In an air nipper, this part turns air pressure into a squeeze on the tails of two crossed blades. Datum: its rear face when at rest, measured forward.

- Bore: 30 mm, greased. Air behind, up to 0.5 MPa. O-ring 25 × 2.5 mm.
- Behind it is a stop rim, 29.6 mm outside and 23 mm inside, with 13 mm of free depth.
- Return spring: 28 mm outside, 1.7 mm wire, its rear end at 19 mm.
- Blade pivot at 74 mm. The tails are hardened steel, 9 mm thick with rounded outer edges, and reach 55 mm back from it.
- At rest the tails bear 51 mm behind the pivot, 9.7 mm off the axis. After a stroke of about 15 mm they are shut, and bear at 46 mm and 6.6 mm.
- Each contact then carries about 450 N, over a million times a year, and must release with friction up to 0.2.
- 3,000 a year.

Hard steel tails press on a narrow contact millions of times, so the piston is 16MnCr5: turned, case-hardened, then ground on lands and cone in one holding, with the cone polished.

The cone's half angle is 13 degrees where the tails are shut. As tan 13° is 0.23, it lets go at a friction of 0.2. Forward of that it flares on a 100 mm radius, which reaches the open tails in 15.4 mm of stroke. A straight 13 degree cone would need about 19 mm. A 9.5 mm drilling behind it takes the tail ends and a store of grease.

The lands span 19 mm with 0.08 mm of play. Between them a 20 mm waist holds grease for the bore. The seal's groove is 25.6 mm across, which squeezes the O-ring by 12%. A 24.2 mm nose centres the spring. The 15 mm boss behind gives the drilling a floor over 2 mm thick.

The model, in FreeCAD:

```python
"""Piston."""

import math
import FreeCAD as App
import Part
from FreeCAD import Vector

BODY_L = 93
PIVOT_BACK = 7  # the blade pivot, from the front end of the nipper's body
BORE_D = 30
LEAD_IN = 0.3  # chamfer of seats and shaft ends
DRILL_POINT = 140
SKIRT_L = 12
BLADE_T = 9
OPEN = 5.6  # degrees that each blade stands open
TAIL_X, TAIL_Y = 46, 6.6  # where the cone bears on a shut tail
CROWN_R, CROWN_END = 28, 27  # the tail's polished crown, and the slope at which it ends
TAIL_ROUND = 4  # its outer edges, which run in the cone
PISTON_PLAY = 0.08
HEAD_L = 19  # over its lands, which guide it
GROOVE_Z, GROOVE_D, GROOVE_W = 4, 25.6, 3.15
WAIST_D, WAIST_FROM, WAIST_TO, WAIST_R = 20, 7.5, 16, 1  # between the lands; it holds the bore's grease
NOSE_D, NOSE_L = 24.2, 7  # centres the return spring
BOSS_D, BOSS_L = 15, 3.5
PISTON_ROOT_R = 0.5  # inside corners, for the quench
CONE = 13  # half angle where the jaws shut; any flatter, and it would lock itself when dry
BELL_R = 100  # from there the cone flares on this radius, to about 19 degrees where the open tails bear
CONE_END_D, CONE_DEPTH = 9.5, 25.5  # the drilling in which the cone runs out; it holds the cone's grease


def turned(x, y, angle):
    """A point of the XY plane, turned about the origin."""
    a = math.radians(angle)
    return x * math.cos(a) - y * math.sin(a), x * math.sin(a) + y * math.cos(a)


def point_length(d):
    """Height of the cone that a drill leaves."""
    return d / 2 / math.tan(math.radians(DRILL_POINT / 2))


def on_crown(slope, r=CROWN_R):
    """The point of a tail's crown that has this slope, or one at radius r on the way to the crown's centre."""
    x, y = turned(0, -r, slope)
    return CROWN_X + x, CROWN_Y + y


def on_bell(slope):
    """Radius and height in the piston at which the cone's flare has this slope."""
    return BELL_Y - BELL_R * math.cos(math.radians(slope)), BELL_Z + BELL_R * math.sin(math.radians(slope))


def bell_centre(angle):
    """How far behind the pivot the centre of the cone's flare lies when it bears on tails that stand open by this angle."""
    cores = [turned(*on_crown(tenths / 10, CROWN_R - TAIL_ROUND), -angle) for tenths in range(10 * CROWN_END)]
    return max(x + math.sqrt((BELL_R + TAIL_ROUND) ** 2 - (BELL_Y - math.hypot(y, BLADE_T / 2 - TAIL_ROUND)) ** 2) for x, y in cores)


def circles(shape, points):
    """The shape's edges that run round the Z axis through these points, given as radius and height."""
    return [e for e in shape.Edges if isinstance(e.Curve, Part.Circle)
            and any(abs(e.Curve.Radius - x) < 1e-4 and abs(e.Curve.Center.z - z) < 1e-4 for x, z in points)]


PIVOT_X = PIVOT_BACK - BODY_L
CROWN_X, CROWN_Y = TAIL_X - CROWN_R * math.sin(math.radians(CONE)), CROWN_R * math.cos(math.radians(CONE)) - TAIL_Y
BELL_Y = TAIL_Y + BELL_R * math.cos(math.radians(CONE))
BELL_Z = -SKIRT_L - PIVOT_X - bell_centre(OPEN)
MOUTH_SLOPE = math.degrees(math.asin((HEAD_L + NOSE_L - BELL_Z) / BELL_R))
MOUTH, THROAT = on_bell(MOUTH_SLOPE), on_bell(CONE)
CONE_END = (CONE_END_D / 2, THROAT[1] - (THROAT[0] - CONE_END_D / 2) / math.tan(math.radians(CONE)))

r, front = (BORE_D - PISTON_PLAY) / 2, HEAD_L + NOSE_L
floor, groove_from, groove_to = front - CONE_DEPTH, GROOVE_Z - GROOVE_W / 2, GROOVE_Z + GROOVE_W / 2
groove, waist = [(GROOVE_D / 2, groove_from), (GROOVE_D / 2, groove_to)], [(WAIST_D / 2, WAIST_FROM), (WAIST_D / 2, WAIST_TO)]

points = [THROAT, CONE_END, (CONE_END_D / 2, floor), (0, floor - point_length(CONE_END_D)),
          (0, -BOSS_L), (BOSS_D / 2 - LEAD_IN, -BOSS_L), (BOSS_D / 2, LEAD_IN - BOSS_L), (BOSS_D / 2, 0),
          (r - LEAD_IN, 0), (r, LEAD_IN), (r, groove_from), *groove, (r, groove_to),
          (r, WAIST_FROM - LEAD_IN), (r - LEAD_IN, WAIST_FROM), *waist, (r - LEAD_IN, WAIST_TO), (r, WAIST_TO + LEAD_IN),
          (r, HEAD_L - LEAD_IN), (r - LEAD_IN, HEAD_L), (NOSE_D / 2, HEAD_L), (NOSE_D / 2, front - LEAD_IN), (NOSE_D / 2 - LEAD_IN, front), MOUTH]
outline = Part.makePolygon([Vector(x, 0, z) for x, z in points])
flare = Part.Arc(*[Vector(x, 0, z) for x, z in (MOUTH, on_bell((MOUTH_SLOPE + CONE) / 2), THROAT)]).toShape()
section = Part.Face(Part.Wire([outline, flare]))

piston = section.revolve(Vector(0, 0, 0), Vector(0, 0, 1), 360)
piston = piston.makeFillet(PISTON_ROOT_R, circles(piston, [(BOSS_D / 2, 0), *groove, (NOSE_D / 2, HEAD_L)]))
piston = piston.makeFillet(WAIST_R, circles(piston, waist))

result = piston
Part.show(result)
```
